A toy aircraft has two round headlights, and this piece closes each one and spreads its light. It sits in a blind round well, 8.46 mm across and 3.4 mm deep, in a coloured ABS nose. A 3 mm LED stands up through the middle of the well's floor, and its tip is 2.5 mm above that floor. The front may stand at most 1 mm proud of the well's mouth. It carries no load beyond a knock from a finger, must keep letting light through, and is needed 400,000 times a year.

The lens must let the LED reach almost to the front, so it is a cup with its open side down. Translucent white polycarbonate takes knocks better than a brittle plastic, and moulding gives the optical faces directly.

The outside is 8.4 mm, which leaves 0.06 mm in the well for glue. The skirt stands on the well's floor and is 1.3 mm thick in its upper part; over the lower 1.2 mm it tapers to 1 mm at the foot. Its inside is at least 5.7 mm wide, well clear of the LED.

The front is a shallow dome 6.4 mm across that rises 0.8 mm, inside a raised bezel. It stands 0.5 mm proud. At the centre it is 1.1 mm thick, with 0.3 mm left above the LED.

A 0.2 mm flat on the side takes the gate, so that its stub stays out of the glue gap and out of sight.

The part in build123d (millimetres):

```python
"""Lens. Cup with a dome inside a raised bezel, glued into the lamp's well; z points out of the lamp."""

from build123d import *

SLIGHT_DRAFT = 0.6  # degrees; default of the two helpers below, while the cut for the flat has none
LENS_D = 8.4
LAMP_WELL = 3.4
LENS_RIM, LENS_DOME_D, LENS_BEZEL_TOP, GATE_FLAT = -0.3, 6.4, 0.1, 0.2


def level(z):
    return Plane.XY.offset(z)


def pad(corners, z0, z1, draft=SLIGHT_DRAFT, radius=0):
    """An outline at z0 that is drawn toward z1 and narrows on its way."""
    area = sum(a[0] * b[1] - a[1] * b[0] for a, b in zip(corners, [*corners[1:], corners[0]]))
    with BuildPart() as body:
        with BuildSketch(level(z0)) as plan:
            Polygon(*corners[::1 if area > 0 else -1], align=None)
            if radius:
                fillet(plan.vertices(), radius)
        extrude(amount=abs(z1 - z0), taper=draft)
    return body.solid() if z1 > z0 else body.solid().mirror(level(z0))


def rib(x0, x1, y0, y1, z0, z1, draft=SLIGHT_DRAFT, radius=0):
    return pad([(x0, y0), (x1, y0), (x1, y1), (x0, y1)], z0, z1, draft, radius)


r, dome = LENS_D / 2, LENS_DOME_D / 2
with BuildPart() as lens:
    with BuildSketch(Plane.XZ):
        with BuildLine():
            Polyline((dome, LENS_RIM), (dome + 0.2, LENS_BEZEL_TOP), (r - 0.3, LENS_BEZEL_TOP), (r, LENS_RIM), (r, -2.2), (r - 0.3, -LAMP_WELL),
                     (r - 1.3, -LAMP_WELL), (r - 1.35, -1.3), (0, -0.6), (0, 0.5))
            TangentArc((0, 0.5), (dome, LENS_RIM), tangent=(1, 0))
        make_face()
    revolve(axis=Axis.Z)
    add(rib(r - GATE_FLAT, r + 1, -r, r, 1, -LAMP_WELL, 0), mode=Mode.SUBTRACT)  # flat for the gate

result = lens.part
```
